- Keeps engine vibration (125 Hz at full speed) out of two things on a small helicopter; one pad design should serve both.
- Flight controller: 110 g, flat base 70 × 54 mm, held to an aluminium deck by the pad alone.
- Fuel tank: about 2 kg full, flat underside 102 × 92 mm, strapped down on an aluminium tray. The tray's solid land under it is 80 mm wide between openings.
- Either may sit up to 8 mm above its plate.
- Occasional drips of petrol, and wash water.
- 600 pads a year.

The controller sets the outline. At 66 × 50 mm the pad stays 2 mm inside its base all round, and it also fits on the tray's 80 mm land. One size then fits both places, but whole it can't damp both in one foam, so a 12 mm square in each corner can be cut free for the controller.

It is 6 mm of closed-cell sponge with a dynamic modulus of about 170 kPa, self-adhesive on both faces. The adhesive is what holds the controller, which puts only 1.9 kPa on its four squares. The full tank puts about 6 kPa on a whole pad, still a light load, and its strap does the holding.

The pads are cut from sheet by laser, which needs no die for 600 a year. The same cut slits round the squares, and leaves each hanging on 2 mm at its inner corner. The 4 mm radii leave no sharp tip to peel at the pad's own corners, but a square cut free has three sharp ones. Petrol resistance depends on the grade of foam and is still to be tested.

Damping depends on the grade too, through its stiffness. The pad keeps out 125 Hz only if what stands on it bounces below 88 Hz (125 / √2). With 110 g on 33 cm² of foam 6 mm thick, that takes a dynamic modulus under 60 kPa. Common closed-cell sponge is firmer and would make the controller shake more. A foam of 30 kPa would give 62 Hz and let about a third through, but soft foam buckles at about a twentieth of its modulus, here 1.5 kPa, and the full tank's 6 kPa would flatten it.

So the controller stands on the four squares alone, one under each of its corners, and the rest of that pad is thrown away. They have 5.6 cm² instead of 33. On them the sponge's 170 kPa gives the controller 61 Hz and again lets about a third through. On a whole pad of this sponge it would bounce at 146 Hz, close enough to 125 to shake far harder, so the assembly's designer is asked to show the four squares there. The full tank, on a whole pad, squeezes it by only 0.2 mm and bounces at 34 Hz. How far the strap squeezes it further, and whether the squares' adhesive holds the controller in a hard landing, are still to be tested.

CAD program (build123d, mm):

```python
"""Damping pad."""

import math
from build123d import *

PAD_T = 6
SQUARE, SLIT, BRIDGE = 12, 0.3, 2  # a square in each corner hangs on its bridge until it is cut free
X, Y, Z = Vector(1, 0, 0), Vector(0, 1, 0), Vector(0, 0, 1)


def outline(corners, plane=Plane.XY):
    """A face from corners (x, y) or (x, y, radius)."""
    points, runs = [Vector(c[:2]) for c in corners], []
    for i, (corner, p) in enumerate(zip(corners, points)):
        a, b = (points[i - 1] - p).normalized(), (points[(i + 1) % len(points)] - p).normalized()
        half, r = math.radians(a.get_angle(b)) / 2, sum(corner[2:])
        runs.append([p + a * r / math.tan(half), p + (a + b).normalized() * (r / math.sin(half) - r), p + b * r / math.tan(half)] if r else [p])
    edges = []
    for run, following in zip(runs, runs[1:] + runs[:1]):
        edges += [Edge.make_three_point_arc(*run)] if len(run) == 3 else []
        edges += [Edge.make_line(run[-1], following[0])] if (run[-1] - following[0]).length > 1e-6 else []
    return Face(Wire(edges)).transform_shape(plane.reverse_transform)


def oblong(x0, x1, y0, y1, r=0):
    return [(x0, y0, r), (x1, y0, r), (x1, y1, r), (x0, y1, r)]


def prism(corners, way, start, end, mode=Mode.ADD):
    """Extrudes corners in (y, z), (x, z) or (x, y) along "x", "y" or "z"."""
    plane, along = {"x": (Plane.YZ, X), "y": (Plane.XZ, Y), "z": (Plane.XY, Z)}[way]
    extrude(outline(corners, Plane(along * start, plane.x_dir, plane.z_dir)), end - start, along, mode=mode)


# Closed-cell sponge, dynamic modulus about 170 kPa, self-adhesive on both faces.
# The fuel tank stands on a whole pad, the controller on four squares alone
with BuildPart() as pad:
    prism(oblong(-33, 33, -25, 25, 4), "z", 0, PAD_T)
    x, y = 33 - SQUARE, 25 - SQUARE  # the squares' inner corners
    for side in (-x, x - SLIT):
        for run in ((-26, -y - BRIDGE), (y + BRIDGE, 26)):
            prism(oblong(side, side + SLIT, *run), "z", 0, PAD_T, Mode.SUBTRACT)
    for side in (-y, y - SLIT):
        for run in ((-34, -x - BRIDGE), (x + BRIDGE, 34)):
            prism(oblong(*run, side, side + SLIT), "z", 0, PAD_T, Mode.SUBTRACT)

result = pad.part
```
